- The right front wheel of an inspection robot turns in this part, which itself swings about a vertical kingpin to steer.
- Datum: kingpin axis at axle height.
- Two kingpin screws enter from above and below: M5, threads 7 long, shoulders 6 mm. The bush faces they run between are 38.2 apart.
- The fork's throat ends 22 inboard of the kingpin. The fork is 15 wide.
- The tyre's inner side turns 10 inboard, at 42 to 50 from the axle's centre.
- The chassis wall stands 38 inboard. Its 36 mm window for arm and tie rod is centred 31 behind the kingpin and 18.5 above the axle.
- Axle bearings: two 608 (22 mm outside, 7 wide), 4 apart, from 10 inboard to 8 outboard. A 22 mm bore circlip, 1 thick, holds them.
- The axle's collar begins 12.5 outboard.
- Tie rod: its ball sits 40 behind and 18 inboard, on a face 19 above the axle, with an M4 screw.
- Loads: up to 400 N across from the tie rod; 3 kN on the wheel from a kerb.
- Steering angle up to 32 degrees; 300 a year.

Height comes first: 38 mm leaves 0.1 mm of play at each bush. Around the 22 mm bearing bore that gives 8 mm above and below, so the 7 mm kingpin threads end 1 mm short of the bearings.

The body is 30 mm long, with 4 mm of wall beside the bore. It reaches 12 mm inboard, and its corner swings at √(15² + 12²) = 19 mm, inside the 22 mm throat. A 2 mm lip with a 19 mm hole stops the inner bearing; a groove of 23 mm takes the circlip.

The steering arm is only the top 8 mm of the block, so the ball sits on the same face as the upper kingpin. At its neck it is about 7.2 mm wide, and the rod's lever there is at most 23 mm: 400 x 23 / 69 = 133 MPa, about half the yield of 6061-T6. The arm slants inboard to pass the tyre's side, with only 0.5 mm to spare. At 32 degrees it keeps 2 mm from the fork's side, and its tip dips 4.5 mm into the wall's window.

Bore, kingpin threads and arm lie in different directions. Milling from a block in three set-ups reaches them all, and at this volume no forging die would pay.

The model, in CadQuery:

```python
"""Right knuckle."""

import cadquery as cq

SEAT_Y = 195
HUB_FACE = -4
KINGPIN_Y = 180
FRONT_BEARING = (8, 22, 7)
FRONT_SEATS = (-25, -14)
FRONT_CLIP = (23, 1)  # DIN 472 for a bore of 22
KNUCKLE_W, KNUCKLE_H, KNUCKLE_IN = 30, 38, 12
KNUCKLE_OUT = SEAT_Y + HUB_FACE - KINGPIN_Y
ARM, ARM_T, ARM_R = (40, 18), 8, 6

KNUCKLE_SEAT = SEAT_Y + FRONT_SEATS[0] - KINGPIN_Y
KNUCKLE_GROOVE = SEAT_Y + FRONT_SEATS[1] + FRONT_BEARING[2] - KINGPIN_Y
KNUCKLE_R = 2


def knuckle_blank():
    half, (x, y) = KNUCKLE_W / 2, ARM
    corners = [(half, KNUCKLE_OUT), (-half, KNUCKLE_OUT), (-half, -4), (-x - ARM_R, -y + ARM_R - 1), (-x - ARM_R, -y - ARM_R), (-x + 4, -y - ARM_R),
               (-half - 3, -KNUCKLE_IN), (half, -KNUCKLE_IN)]
    radii = [KNUCKLE_R, KNUCKLE_R, 6, ARM_R, ARM_R, ARM_R, 8, KNUCKLE_R]
    blank = cq.Workplane("XY").polyline(corners).close().extrude(KNUCKLE_H / 2, both=True)
    for corner, radius in zip(corners, radii):
        blank = blank.edges("|Z").edges(cq.selectors.NearestToPointSelector((*corner, 0))).fillet(radius)
    return blank


def bearing_bore():
    """The bearing's seat, with its shoulder, clip groove and lead-in, about y."""
    r, clip_r = FRONT_BEARING[1] / 2, FRONT_CLIP[0] / 2
    groove_end = KNUCKLE_GROOVE + FRONT_CLIP[1] + 0.1
    return (
        cq.Workplane("XY")
        .polyline([
            (0, -KNUCKLE_IN),
            (r - 1.5, -KNUCKLE_IN),
            (r - 1.5, KNUCKLE_SEAT),
            (r, KNUCKLE_SEAT),
            (r, KNUCKLE_GROOVE),
            (clip_r, KNUCKLE_GROOVE),
            (clip_r, groove_end),
            (r, groove_end),
            (r, KNUCKLE_OUT - 0.4),
            (r + 0.4, KNUCKLE_OUT),
            (0, KNUCKLE_OUT),
        ])
        .close()
        .revolve(360, (0, 0, 0), (0, 1, 0))
    )


def make_left_knuckle():
    """The kingpins' axis is z, and the axle's is y."""
    half = KNUCKLE_H / 2
    under_arm = (
        cq.Workplane("XY")
        .box(2 * ARM[0] - KNUCKLE_W / 2, 2 * ARM[0], KNUCKLE_H - ARM_T, centered=False)
        .translate((-2 * ARM[0], -ARM[0], -half))
    )
    kingpin_bore = cq.Workplane("XY").circle(5 / 2).extrude(half, both=True)
    arm_bore = cq.Workplane("XY").center(-ARM[0], -ARM[1]).circle(4 / 2).extrude(half, both=True)
    return knuckle_blank().cut(under_arm).cut(kingpin_bore).cut(arm_bore).cut(bearing_bore())


result = make_left_knuckle().mirror("XZ")
```
